A hand plane's fence hangs from this screw and swings half a turn on it several times a day. From the lower face of the plane's boss, the bore is 8.00 mm for 10 mm upwards, then 9.8 mm for the last 3.5 mm to the top, where nothing may stand more than 0.5 mm proud; below the boss, the fence's hub is tapped M6 x 1 right through its 11.85 mm, and must be held tight to the screw yet turn freely, with no more than 0.2 mm of rise and fall. The pivot takes 109 N sideways and a tilting moment of 1.4 N m at the boss's lower face, and 2,000 are needed a year.

Tight in the fence but free in the boss means a shoulder screw. The shank is 10.15 mm long, 0.15 mm more than its bore, so the shoulder seats on the hub before the head can pinch the boss. At 7.98 mm it has 0.02 mm of play.

The head is 9.5 mm across and 3.5 mm high, which fills the counterbore flush, so it is driven by a slot 1.6 mm wide and deep. The thread reaches 11.5 mm below the shoulder, just short of the hub's far side. A 2 mm relief lets the shoulder seat fully.

The relief, 4.6 mm across, is the weakest section: 1,400 N mm / 9.56 mm³ gives about 146 MPa, even without help from the shoulder. Free-cutting steel carries that and turns quickly from bar. Blackening and oil keep rust off.

The model, in CadQuery:

```python
"""Fence screw, head up. z = 0 is the underside of its head, 10 mm above the boss's lower face.

SOLE (the boss's lower face), HUB_TOP and BOSS_Z are heights in the plane, and only their differences count here.
"""

import cadquery as cq

SOLE = 18.5
HUB_TOP = SOLE - 0.15
BOSS_Z = 32
RUN = 0.02  # play in the boss's bore, taken off the shank
BREAK, RELIEF = 0.3, 2  # broken edges; the groove behind a thread
PIVOT_SLOT = (1.6, 1.6)
PIVOT_M, PIVOT_D, PIVOT_HEAD_D, PIVOT_HEAD_H = 6, 8, 9.5, 3.5
PIVOT_THREAD, PIVOT_ROOT_D = 11.5, 4.6
PIVOT_SEAT = BOSS_Z - PIVOT_HEAD_H


def turned(profile):
    """A solid of revolution from points (radius, z)."""
    return cq.Workplane("XZ").polyline(profile).close().revolve(360, (0, 0, 0), (0, 1, 0))


def slotted(profile, width, depth):
    top = max(p[1] for p in profile)
    slot = cq.Workplane("XY", origin=(0, 0, top - depth)).box(20, width, 5, centered=(True, True, False))
    return turned(profile).cut(slot)


def fence_screw_profile():
    """A shoulder screw: tight on the fence's hub, free to turn in the body."""
    r, shank, head, shoulder = PIVOT_M / 2, (PIVOT_D - RUN) / 2, PIVOT_HEAD_D / 2, HUB_TOP - PIVOT_SEAT
    tip, root = shoulder - PIVOT_THREAD, PIVOT_ROOT_D / 2
    return [(0, tip), (root, tip), (r, tip + r - root), (r, shoulder - RELIEF), (root, shoulder - RELIEF), (root, shoulder), (shank, shoulder), (shank, 0),
            (head, 0), (head, PIVOT_HEAD_H - BREAK), (head - BREAK, PIVOT_HEAD_H), (0, PIVOT_HEAD_H)]


result = slotted(fence_screw_profile(), *PIVOT_SLOT)
```
